A quarter-turn lock closes the door of a switchgear enclosure. Its fixed part carries the turning insert and covers the hole. Depths are behind the door's outer face.
- Door: 1.5 mm steel, hole 22.5 mm with upright flats 20.2 mm apart. A nut M22 x 1.5, 4 mm high, clamps from behind, and a 2 mm flat rubber gasket seals in front.
- Insert: a 15 mm head from 5 mm in front to 3 mm deep, a 13.2 mm journal to 17 mm, then an 11 mm neck with an O-ring 11 x 1.5. Journal and neck taper by 1° a side, so the journal is 13.7 mm under the head.
- The insert's cam has its face 25.7 mm deep. Two 4 mm pegs on it, 2 mm high at 8.7 mm radius, must be stopped at both ends of a 90° turn.
- Key torque: up to 3 N·m, or 3,000 / (2 x 8.7) = 172 N on each peg.
- Hosing and trolley knocks: IP66, IK10.
- 20,000 a year.

Bearing, seal, stops and cover can all be one moulding. I choose PA6-GF30: stiff enough for the thread and the stops, and the insert turns in it without grease.

In front is a barrel-shaped escutcheon, 30 x 49 mm and 6 mm thick, with rounded edges. The insert's head lies 1 mm below its face, out of the way of a trolley. Its back is cored to 2.5 mm walls. A rim encloses the gasket in a space 1.6 mm deep, so 2 mm of rubber is squeezed by 20%.

The shank is threaded M22 x 1.5 for 11 mm, with flats 20 mm apart that pass the key's torque to the door.

The bore steps from 15.2 to 13.4 to 11.2 mm and widens towards the front by the same 1° a side, which leaves the journal and neck 0.28 mm of play. A floor 19.2 mm deep leaves the O-ring 2.2 mm of length.

The nose ends 25.3 mm deep, 0.4 mm short of the cam. Two lugs on it, 2 mm high, leave the pegs exactly 90°.

The part in FreeCAD (millimetres):

```python
"""Lock housing. z = 0 is the door's outer face and z points out of it, so depths are negative; y is up."""

import math

import FreeCAD as App
import Part
from FreeCAD import Vector

DEPTH = 250
BACK = 227
BODY_T = 1.2
FRONT = BACK - DEPTH
SHIELD_W, SHIELD_H, SHIELD_T, SHIELD_DROP = 30, 49, 6, 5
SHIELD_SIDE_R, SHIELD_END_R, SHIELD_CORNER = 100, 28, 5
HEAD_D = 15
HEAD_SEAT = -3
THREAD = 22
FLATS = 20
THREAD_L = 11
NOSE_D = 19.6
SHIELD_WALL = 2.5
SHIELD_RIM = 1
SEAL_ROOM = 1.6
JOURNAL = 13.2
NECK = 11
RUNNING = 0.2
STEP = -17
O_RING_ROOM = 2.2
AXIAL_PLAY = 0.4
THROW = 90
SHOE_T = 1.5
PEG_D, PEG_H, PEG_R = 4, 2, 8.7
CAM_FACE = FRONT - BODY_T - SHOE_T  # 25.7 behind the door's outer face
DRAFT = 1
SLOPE = math.tan(math.radians(DRAFT))
Z_AXIS = Vector(0, 0, 1)


def turned(profile):
    """A round piece from its half section (radius, height)."""
    points = [Vector(r, 0, z) for r, z in profile]
    face = Part.Face(Part.makePolygon(points + points[:1]))
    return face.revolve(Vector(0, 0, 0), Z_AXIS, 360)


def double_flat(d, flats, z=0):
    r, x = d / 2, flats / 2
    y = math.sqrt(r**2 - x**2)
    a, b, c, e = Vector(x, -y, z), Vector(x, y, z), Vector(-x, y, z), Vector(-x, -y, z)
    return Part.Wire([
        Part.LineSegment(a, b).toShape(),
        Part.Arc(b, Vector(0, r, z), c).toShape(),
        Part.LineSegment(c, e).toShape(),
        Part.Arc(e, Vector(0, -r, z), a).toShape(),
    ])


def shield(inset=0, z=0):
    """The escutcheon's barrel-shaped outline."""
    side = SHIELD_SIDE_R - SHIELD_W / 2
    top = SHIELD_END_R - SHIELD_H / 2
    # the corner arc touches the side arc at angle a and the end arc at angle b
    to_side = SHIELD_SIDE_R - SHIELD_CORNER
    to_end = SHIELD_END_R - SHIELD_CORNER
    span = math.hypot(side, top)
    a = math.acos((to_side**2 + span**2 - to_end**2) / (2 * to_side * span)) - math.atan2(top, side)
    x, y = to_side * math.cos(a) - side, to_side * math.sin(a)
    b = math.degrees(math.atan2(y + top, x))
    a = math.degrees(a)
    arcs = [
        (-side, 0, SHIELD_SIDE_R, -a, a),
        (x, y, SHIELD_CORNER, a, b),
        (0, -top, SHIELD_END_R, b, 180 - b),
        (-x, y, SHIELD_CORNER, 180 - b, 180 - a),
        (side, 0, SHIELD_SIDE_R, 180 - a, 180 + a),
        (-x, -y, SHIELD_CORNER, 180 + a, 180 + b),
        (0, top, SHIELD_END_R, 180 + b, 360 - b),
        (x, -y, SHIELD_CORNER, 360 - b, 360 - a),
    ]
    return Part.Wire([Part.makeCircle(r - inset, Vector(cx, cy - SHIELD_DROP, z), Z_AXIS, start, stop)
                      for cx, cy, r, start, stop in arcs])


def tapered_shield(inset, height, radius):
    """The shield drawn in by 4 degrees, with its upper edge rounded."""
    upper = shield(inset + height * math.tan(math.radians(4)), height)
    body = Part.makeLoft([shield(inset), upper], True, True)
    return body.makeFillet(radius, [e for e in body.Edges if e.CenterOfMass.z > height - 0.01])


def lock_bore():
    head, journal, neck = ((d + RUNNING) / 2 for d in (HEAD_D, JOURNAL, NECK))
    floor = STEP - O_RING_ROOM
    return turned([(0, CAM_FACE), (neck - (floor - CAM_FACE) * SLOPE, CAM_FACE), (neck, floor), (journal, floor), (journal + (HEAD_SEAT - floor) * SLOPE, HEAD_SEAT),
                   (head, HEAD_SEAT), (head + (SHIELD_T - HEAD_SEAT) * SLOPE, SHIELD_T), (0, SHIELD_T)])


end = CAM_FACE + AXIAL_PLAY
spare = math.degrees(math.asin(PEG_D / 2 / PEG_R))

housing = tapered_shield(0, SHIELD_T, 2)
housing = housing.cut(Part.Face(shield(SHIELD_RIM)).extrude(Vector(0, 0, SEAL_ROOM)))
room = SHIELD_T - SHIELD_WALL
housing = housing.cut(tapered_shield(SHIELD_WALL, room, 0.8))

flare = 2 * room * math.tan(math.radians(2))
root = Part.makeLoft([double_flat(THREAD, FLATS), double_flat(THREAD + flare, FLATS + flare, room)], True, True)
thread = Part.Face(double_flat(THREAD, FLATS)).extrude(Vector(0, 0, -THREAD_L))
nose_l = -THREAD_L - end
nose = Part.makeCone(NOSE_D / 2 - nose_l * SLOPE, NOSE_D / 2, nose_l, Vector(0, 0, end))
housing = housing.multiFuse([root, thread, nose]).removeSplitter()
housing = housing.cut(lock_bore())

for turn in (0, 180):  # the cam's pegs run between two lugs
    sector = Part.makeCylinder(THREAD / 2, PEG_H, Vector(0, 0, end), Z_AXIS, THROW + 2 * spare)
    housing = housing.cut(sector.rotated(Vector(0, 0, 0), Z_AXIS, turn - THROW / 2 - spare))

result = housing.removeSplitter()
Part.show(result)
```
